Two liquid-cooled rectifiers stand upright across a drone's engine tray, facing aft. This piece holds them.

Datum: tray top, centreline (y to the right) and the mounting plane; "ahead" means toward the nose. In mm.
- Rectifiers: 2 kg each, 200 wide, 150 high, centred at y = −145 and 125, 131 up. M5 threads at ±85, ±60 from each centre.
- Tray: 554 between its side lips. M5 bolts through each lip, 18 and 44 ahead, 19 up.
- Tray bolts, M6: 24 ahead, y = ±217.
- Two fuel header tanks ahead, floors 2 above the tray: M5 screws from below, 32 ahead, y = −68, −38, −2 and 28. Their 8 mm spouts pass aft at y = −53 and 13, 24 up.
- Hard touchdown: 350 N downward from the rectifiers.
- 40 a year.

The rectifiers want a flat upright wall, and the wall must not rock fore and aft. One bent sheet does both: a back 235 mm high, a 40 mm foot and a cheek at each side.

I use 2 mm 5052-H32, laser-cut and bent with a 3 mm inside radius. It bends well and stands damp without a coating. The cheeks stand between the tray's lips and bolt to them. They are 62 mm deep at the foot, where the wall would tip, and taper to 16 mm at the top. Over them the stand is 553 mm wide, 1 mm less than the gap between the lips: each bent sheet comes out within about ±0.5 mm, so at 554 mm the two could clash by 1 mm. Shim washers on the M5 bolts, between cheek and lip, fill any gap.

The foot's 2 mm also sets the header tanks' height, and their screws clamp through it. Behind each rectifier a 140 × 90 mm window saves weight, and its cold plate covers the opening. Two 12 mm holes give the 8 mm fuel spouts 2 mm all round.

The model, in CadQuery:

```python
"""Rectifier stand. Lies on its back: Y is up when it stands on its foot.
X then runs to the left, against the brief's y, and Z toward the nose from the mounting plane."""

import cadquery as cq

CLEAR = {3: 3.4, 4: 4.5, 5: 5.5, 6: 6.6, 8: 9}  # ISO 273 clearance holes
BEARER_TOP = 426
SHEET_T, SHEET_R = 2, 3
TRAY_W = 560
TRAY_T = 3
TRAY_TOP = BEARER_TOP + TRAY_T
CHEEK_BOLT_XS = (18, 44)
CHEEK_BOLT_Z = 22
ENGINE_YS = (-155, 115)
STAND_PLAY = 1  # between the tray's lips: tray and stand each come out within 0.5 mm
STAND_X, STAND_W, STAND_H, STAND_CHEEK, STAND_FOOT = -345, TRAY_W - 2 * TRAY_T - STAND_PLAY, 235, 62, 40
RECTIFIER_Y, RECTIFIER_Z, RECTIFIER = 10, 560, (200, 150, 55)
STAND_WINDOW = (140, 90)  # covered by a rectifier's cold plate
RECTIFIER_YS = [y + RECTIFIER_Y for y in ENGINE_YS]
HEADER_TANK_X = -377
HEADER_TANK_YS = (-53, 13)
FUEL_SPOUT_Z = 22
FUEL_SPOUT_WAY = 12
SIGNS = (-1, 1)


def corners(x, y):
    return [(sx * x, sy * y) for sx in SIGNS for sy in SIGNS]


RECTIFIER_TAPPED = corners(RECTIFIER[0] / 2 - 15, RECTIFIER[1] / 2 - 15)
SMALL_UNIT_TAPPED = [(0, -15), (0, 15)]
STAND_BOLTS = [(STAND_X - STAND_FOOT + 16, side * (TRAY_W / 2 - TRAY_T - 60)) for side in SIGNS]  # set by the tray's holes
HEADER_TANK_ATS = [(HEADER_TANK_X, y) for y in HEADER_TANK_YS]


def under(ats, holes):
    """The screw holes under units that stand at these spots."""
    return [(x + u, y + v) for x, y in ats for u, v in holes]


def drills(plane, spots, d, depth):
    return cq.Workplane(plane).pushPoints(spots).circle(d / 2).extrude(depth)


bend = SHEET_T + SHEET_R
half, length = STAND_W / 2 - bend, STAND_H - bend
outer, inner = STAND_W / 2, STAND_W / 2 - SHEET_T

# back and cheeks, bent from one sheet
channel = (
    cq.Workplane("XZ")
    .workplane(offset=-bend)
    .moveTo(-half, 0)
    .lineTo(half, 0)
    .tangentArcPoint((outer, bend), relative=False)
    .lineTo(outer, STAND_CHEEK)
    .lineTo(inner, STAND_CHEEK)
    .lineTo(inner, bend)
    .tangentArcPoint((half, SHEET_T), relative=False)
    .lineTo(-half, SHEET_T)
    .tangentArcPoint((-inner, bend), relative=False)
    .lineTo(-inner, STAND_CHEEK)
    .lineTo(-outer, STAND_CHEEK)
    .lineTo(-outer, bend)
    .tangentArcPoint((-half, 0), relative=False)
    .close()
    .extrude(-length)
)

# the cheeks slope from the foot to the top
cheek_outline = (
    cq.Workplane("YZ")
    .polyline([(bend, 0), (STAND_H, 0), (STAND_H, 16), (bend, STAND_CHEEK)])
    .close()
    .extrude(STAND_W, both=True)
    .edges("|X and (not <Z)")
    .fillet(4)
)

foot_bend = cq.Workplane("YZ").center(bend, bend).circle(bend).circle(SHEET_R).extrude(half, both=True)
foot_bend = foot_bend.intersect(cq.Workplane("XY").box(2 * half, bend, bend, centered=(True, False, False)))
foot = (
    cq.Workplane("XY", origin=(0, 0, bend))
    .box(2 * half, SHEET_T, STAND_FOOT - bend, centered=(True, False, False))
    .edges("|Y and >Z")
    .fillet(4)
    .union(foot_bend)
)

stand = channel.intersect(cheek_outline).union(foot)

# rectifiers
rectifier_ats = [(-y, RECTIFIER_Z - TRAY_TOP) for y in RECTIFIER_YS]
windows = (
    cq.Workplane("XY")
    .pushPoints(rectifier_ats)
    .rect(*STAND_WINDOW)
    .extrude(SHEET_T)
    .edges("|Z")
    .fillet(20)
)
stand = stand.cut(drills("XY", under(rectifier_ats, RECTIFIER_TAPPED), CLEAR[5], SHEET_T)).cut(windows)

# fuel spouts
stand = stand.cut(drills("XY", [(-y, SHEET_T + FUEL_SPOUT_Z) for y in HEADER_TANK_YS], FUEL_SPOUT_WAY, SHEET_T))

# screws through the foot
for spots, m in ((STAND_BOLTS, 6), (under(HEADER_TANK_ATS, SMALL_UNIT_TAPPED), 5)):
    stand = stand.cut(drills("XZ", [(-y, STAND_X - x) for x, y in spots], CLEAR[m], -SHEET_T))

# screws through both cheeks
cheek_bolts = (
    cq.Workplane("YZ")
    .pushPoints([(BEARER_TOP + CHEEK_BOLT_Z - TRAY_TOP, x) for x in CHEEK_BOLT_XS])
    .circle(CLEAR[5] / 2)
    .extrude(STAND_W / 2, both=True)
)
result = stand.cut(cheek_bolts)
```
